Each drive wheel of a 90 kg warehouse robot is bolted to a planetary gearbox that reaches into the wheel. Design the hub between gearbox and tread. Datum: the gearbox's output face, outward positive.

- Output face: 56 mm across, with a pilot 20 mm in diameter and 5 mm high, and six M6 threads, 11 mm deep, on a 44 mm circle.
- Gearbox body: 64 mm in diameter behind that face. The plate that holds it ends at −28 mm.
- Tread: polyurethane moulded onto the hub, 136 mm outside and 40 mm wide, from −26 to +14 mm. It must not creep sideways.
- A flat cap closes the outer face. Its M3 screws stand at six places on a 100 mm circle and three on a 46 mm circle.
- Load: 350 N on the wheel and 29 Nm peak torque.
- Make 3,000 a year.

The gearbox sits inside the wheel, so the hub is a cup: a web on the output face and a rim that reaches back over the body. Its open edge stops 2 mm short of the gearbox's plate.

It is turned from 6061 bar. Pilot bore, seat and rim come from one chucking, so the tread runs true to the gearbox; the holes follow on a mill. The 14 mm web leaves 7 mm under the M6 heads and sinks them in 7 mm counterbores, clear of the flat cap. At 29 Nm each bolt passes about 220 N.

The rim is 124 mm outside and 108 mm inside. Three grooves, 4 mm wide and 1.5 mm deep, key the tread sideways and leave 6.5 mm of metal beneath. A knurl on the same surface takes the torque. A 4 mm fillet eases the corner between rim and web. Nine M3 threads take the cap.

The part in CadQuery (millimetres):

```python
"""Wheel hub. A cup that lies over the gearbox; z = 0 is its open side."""

from math import cos, radians, sin
import cadquery as cq

PITCH = {3: 0.5, 4: 0.7, 5: 0.8, 6: 1.0, 8: 1.25}
CLEAR = {3: 3.4, 4: 4.5, 5: 5.5, 6: 6.6, 8: 8.5}
THREAD_L = {3: 9, 4: 9, 5: 13, 6: 12}
HEAD_ROOM = {3: 6.5, 6: 11}
LEAD_IN = 0.5
WHEEL_W = 40
HUB_R = 62
HUB_WEB = 14
CAP_SCREWS = [(r * cos(radians(a)), r * sin(radians(a))) for r, first, step in ((50, 0, 60), (23, 30, 120)) for a in range(first, 360, step)]
WHEEL_BOLT_R, WHEEL_PILOT, WHEEL_BOLT_SEAT, HUB_BORE_R, HUB_FILLET = 22, 20, 7, 54, 4
RIM_GROOVES, RIM_GROOVE = (8, 20, 32), (1.5, 4)  # places; depth and width


def ring(radius, count, start=0):
    """The points of a bolt circle."""
    return [(radius * cos(radians(start + 360 * k / count)), radius * sin(radians(start + 360 * k / count))) for k in range(count)]


def tapped(d, depth=None):
    """Blind threads, drilled three pitches deeper."""
    depth = depth or THREAD_L[d]
    drill = d - PITCH[d]
    drilled = depth + 3 * PITCH[d]
    return (
        cq.Workplane("XZ")
        .polyline([(0, 0), (d / 2, 0), (d / 2, -depth), (drill / 2, -depth), (drill / 2, -drilled), (0, -drilled - 0.3 * drill)])
        .close()
        .revolve(360, (0, 0, 0), (0, 1, 0))
        .val()
    )


def rim_grooves():
    """The grooves in the hub's knurled rim, which the tread fills."""
    depth, width = RIM_GROOVE
    return (
        cq.Workplane("XZ")
        .pushPoints([(HUB_R, z) for z in RIM_GROOVES])
        .rect(2 * depth, width)
        .revolve(360, (0, 0, 0), (0, 1, 0))
    )


web = WHEEL_W - HUB_WEB
hub = (
    cq.Workplane("XZ")
    .moveTo(HUB_BORE_R, 0)
    .lineTo(HUB_BORE_R, web - HUB_FILLET)
    .tangentArcPoint((HUB_BORE_R - HUB_FILLET, web), relative=False)
    .lineTo(WHEEL_PILOT / 2 + LEAD_IN, web)
    .lineTo(WHEEL_PILOT / 2, web + LEAD_IN)
    .lineTo(WHEEL_PILOT / 2, WHEEL_W)
    .lineTo(HUB_R, WHEEL_W)
    .lineTo(HUB_R, 0)
    .close()
    .revolve(360, (0, 0, 0), (0, 1, 0))
    .cut(rim_grooves())
)
hub = (
    hub.faces(">Z")
    .workplane(origin=(0, 0, WHEEL_W))
    .pushPoints(ring(WHEEL_BOLT_R, 6))
    .cboreHole(CLEAR[6], HEAD_ROOM[6], HUB_WEB - WHEEL_BOLT_SEAT)
)
thread = tapped(3)
hub = hub.cut(
    cq.Workplane("XY", origin=(0, 0, WHEEL_W))
    .pushPoints(CAP_SCREWS)
    .eachpoint(lambda loc: thread.moved(loc), True)
)

result = hub
```
